The control cabinet of our welding cell stands in grinding dust and should reach IP54. Its door carries a foam strip, 16 mm wide and 6 mm thick, and needs a raised edge on the door frame to press against.

Take the lower left corner of the frame's opening as datum. The opening is 626 mm wide and 944 mm high. The strip's centre line runs from -3 to 635 mm across and from -9 to 953 mm up, and the strip is laid round whatever corners you choose. With the door shut, its inner face is 24 mm in front of the frame's face. The foam seals when squeezed by about a third.

The edge is made of two identical pieces, one turned half round, which meet 472 mm up on both sides. The frame is 2 mm mild steel. That makes 600 pieces a year for 300 cabinets. The only load is the foam's push.

The foam's free face is 24 - 6 = 18 mm from the frame, so a rim 20 mm high sinks 2 mm into it, a third of its thickness.

Each piece is a strip of 2 mm DC01, 20 mm wide and about 1,590 mm long. It is laser cut and bent into a U, 640 mm wide outside with legs of 482 mm. The strip stands on edge, so it is stiff against the foam's push. A U comes off the press brake freely, where a closed ring would be trapped round the tool.

The corners have a 14 mm outer radius. The foam's centre line would then turn at 13 mm, its inner edge at 5 mm and its outer edge at 21 mm. The strip can't be laid round that in one length: its edges would have to shrink and stretch by 8 / 13 = 62%, and it would pucker and leak. So it is mitred at each corner and the joint is glued. The rim still lands on foam there, 5 mm clear of the mitre's inner corner.

On the straights the rim's mid-thickness follows the foam's centre line, which leaves 7 mm of foam on each side for the door's play. At the mitres 5 mm is left on the inside. It is welded to the frame. The two joints between the pieces must be closed too, as a gap there would leak. The edge that meets the foam is brushed before powder coating.

The model, in build123d:

```python
"""Door rim. One of two halves, which stand on edge round the doorway; the lower one is drawn.

X runs to the right, Y up and Z from the frame's face toward the door. The origin lies on that face,
316 mm to the right of the opening's lower left corner and 472 mm above it.
"""

import math
from build123d import *

CAB_W = 780
CAB_D = 590
CAB_TOP = 1064
CAB_FEET = 60
CAB_T = 2
LID_T = 4
STILE_W = 108
DOOR_D = 24
JAMB_GAP = 2
RIM_INSET = 16
RIM_R = 14
GASKET_T = 6
GASKET_SQUEEZE = 2


def up(z):
    return Pos(0, 0, z)


HERE = Location()
CAB_FRONT, CAB_LOW, CAB_HIGH = -CAB_D / 2, CAB_FEET + LID_T, CAB_TOP - LID_T


def outline(points):
    """A face through (x, y) corners; a third number rounds that corner."""
    turns = []
    for a, b, c in zip(points[-1:] + points[:-1], points, points[1:] + points[:1]):
        p = Vector(b[:2])
        if len(b) < 3 or b[2] <= 0:
            turns.append((p, None, p))
            continue
        u, v = (Vector(a[:2]) - p).normalized(), (Vector(c[:2]) - p).normalized()
        half = math.acos(u.dot(v)) / 2
        turns.append((p + u * b[2] / math.tan(half), p + (u + v).normalized() * (b[2] / math.sin(half) - b[2]), p + v * b[2] / math.tan(half)))
    edges = []
    for (start, middle, end), following in zip(turns, turns[1:] + turns[:1]):
        edges += [Edge.make_three_point_arc(start, middle, end)] if middle is not None else []
        edges += [Edge.make_line(end, following[0])] if (following[0] - end).length > 1e-6 else []
    return Face(Wire(edges))


def shifted(points, by, closed=True):
    """The same corners, moved to the left of their way: inward, if they run counterclockwise."""
    moved = []
    for k, b in enumerate(points):
        p = Vector(b[:2])
        u = (p - Vector(points[k - 1][:2])).normalized() if closed or k else None
        v = (Vector(points[(k + 1) % len(points)][:2]) - p).normalized() if closed or k < len(points) - 1 else u
        u = v if u is None else u
        q = p + Vector(-u.Y - v.Y, u.X + v.X) * by / (1 + u.dot(v))
        moved.append((q.X, q.Y, max(b[2] - math.copysign(1, u.cross(v).Z) * by, 0.5) if len(b) > 2 and b[2] else 0))
    return moved


def prism(points, z0, z1, at=HERE, mode=Mode.ADD):
    extrude((at * up(z0)) * outline(points), z1 - z0, dir=Plane(at).z_dir, mode=mode)


def fold(path, t, z0, z1, at=HERE, radius=None, mode=Mode.ADD):
    """Sheet of thickness t on the left of a path, bent at each corner; a third number is the path's own radius there."""
    radius, last = radius or t, len(path) - 1
    left = lambda a, b, c: (b[0] - a[0]) * (c[1] - b[1]) > (b[1] - a[1]) * (c[0] - b[0])
    path = [p if len(p) > 2 or k in (0, last) else (*p, radius + t * left(path[k - 1], p, path[k + 1])) for k, p in enumerate(path)]
    prism(path + shifted(path, t, closed=False)[::-1], z0, z1, at, mode)


JAMB_Y = CAB_FRONT + DOOR_D + JAMB_GAP
RIM_W, RIM_H, RIM_D = CAB_W - STILE_W - 2 * RIM_INSET, CAB_HIGH - CAB_LOW - 2 * RIM_INSET, JAMB_Y - CAB_FRONT - CAB_T - GASKET_T + GASKET_SQUEEZE

x, z = RIM_W / 2, RIM_H / 2
with BuildPart() as p:
    fold([(-x, 0), (-x, -z, RIM_R), (x, -z, RIM_R), (x, 0)], CAB_T, 0, RIM_D)

result = p.part
```
